- Connects one fuse's lower terminal to one pole of a contactor, on the left half of a capacitor tray.
- Datum: the tray's centre line, its top face, and the front of the upright panel that carries both devices.
- Fuse terminal: M8 bolt 21 mm left and 50 mm up; contact face 21.5 mm in front of the panel. The fuse's jaws begin 59.75 mm up.
- Contactor pole: 238 mm left. Its clamp opens downward at 43 mm up and takes a tab up to 16.6 mm wide and 14 mm deep, with the tab's rear face 50 mm in front of the panel.
- The next phase's conductor has 16 mm wide legs centred 56 and 214 mm left, joined by a run 84 to 100 mm in front of the panel, 16 mm up.
- Keep at least 5.5 mm of air to other phases and to the earthed tray. The tray's front rim stands 152 mm in front of the panel.
- 72 A continuous, air up to 55 °C.
- Four per cabinet, 2,400 a year.

The next phase's conductor lies between this link's two ends, so the link goes round the front of it. It is a flat U with both ends folded up, and it stays in the same plane without a crossing.

The strip is 16 mm wide to enter the contactor's clamp, and 1.9 mm thick. That gives 72 / (16 × 1.9) = 2.4 A/mm². ETP copper is cut by laser and folded, as 2,400 a year do not pay for a press tool. Tin protects the contact faces.

The cross run lies 108 to 124 mm in front of the panel. This leaves 8 mm to the next phase, the same as between the legs at the contactor, and 28 mm to the tray's front rim. Its underside is 16 mm above the tray. Bare copper is therefore enough, without sleeves.

The fuse end has an 8.4 mm hole and stops 59 mm up, just below the jaws. The contactor tab goes 13 mm into the 14 mm clamp, so it does not bottom before the bolt hole lines up.

The model, in CadQuery:

```python
"""Long link left. x = 0 is the tray's centre line and y = 0 the panel's front; z = 0 is the link's underside, 16 above the tray's top face."""

import math
import cadquery as cq

DEVICE_Z = 100
FUSE_X = 56
FUSE_POLE = 35
FUSE_BASE_H = 20
FUSE_TERMINAL = 50
LEAF_T = 0.76
CLIP_T = 2 * LEAF_T  # the fuse's terminal, on which the link lies, is two leaves of copper
CLIP_TOP = FUSE_BASE_H + CLIP_T
CONTACTOR_X = 214
CONTACTOR_H = 114
CONTACTOR_POLE = 24
MOUTH_Z = 50
MOUTH_DEEP = 14
LINK_T, LINK_W, LINK_Z, LINK_STEP = 1.9, 16, 16, 24


def flange(x, y, height, t):
    """A square bend and its leg, centred on x, with the outer face at y. The web ends 2 t short of that face."""
    s = math.sqrt(0.5)
    return (
        cq.Workplane("YZ", origin=(x - LINK_W / 2, 0, 0))
        .moveTo(y - 2 * t, 0)
        .threePointArc((y - 2 * t + 2 * t * s, 2 * t - 2 * t * s), (y, 2 * t))
        .lineTo(y, height)
        .lineTo(y - t, height)
        .lineTo(y - t, 2 * t)
        .threePointArc((y - 2 * t + t * s, 2 * t - t * s), (y - 2 * t, t))
        .close()
        .extrude(LINK_W)
    )


k = 2
side = -1

fuse, pole = FUSE_X + (1 - k) * FUSE_POLE, CONTACTOR_X - (1 - k) * CONTACTOR_POLE
fuse_y, pole_y, half = -CLIP_TOP, -MOUTH_Z, LINK_W / 2
run, bolt = pole_y - 10 - k * LINK_STEP, DEVICE_Z - FUSE_TERMINAL - LINK_Z

strap = (
    cq.Workplane("XY")
    .polyline([
        (fuse - half, fuse_y - 2 * LINK_T), (fuse - half, run - LINK_W),
        (pole + half, run - LINK_W), (pole + half, pole_y - 2 * LINK_T),
        (pole - half, pole_y - 2 * LINK_T), (pole - half, run),
        (fuse + half, run), (fuse + half, fuse_y - 2 * LINK_T),
    ])
    .close()
    .extrude(LINK_T)
)
strap = strap.edges("|Z").filter(lambda e: abs(e.Center().y - run) < 0.01).fillet(2)
strap = strap.edges("|Z").filter(lambda e: abs(e.Center().y - (run - LINK_W)) < 0.01).fillet(6)

strap = strap.union(flange(fuse, fuse_y, bolt + 9, LINK_T))
strap = strap.union(flange(pole, pole_y, DEVICE_Z - CONTACTOR_H / 2 + MOUTH_DEEP - 1 - LINK_Z, LINK_T))
strap = strap.cut(
    cq.Workplane("XZ", origin=(0, fuse_y, 0)).moveTo(fuse, bolt).circle(8.4 / 2).extrude(LINK_T)
)
if side < 0:
    strap = strap.mirror("YZ")

result = strap
```
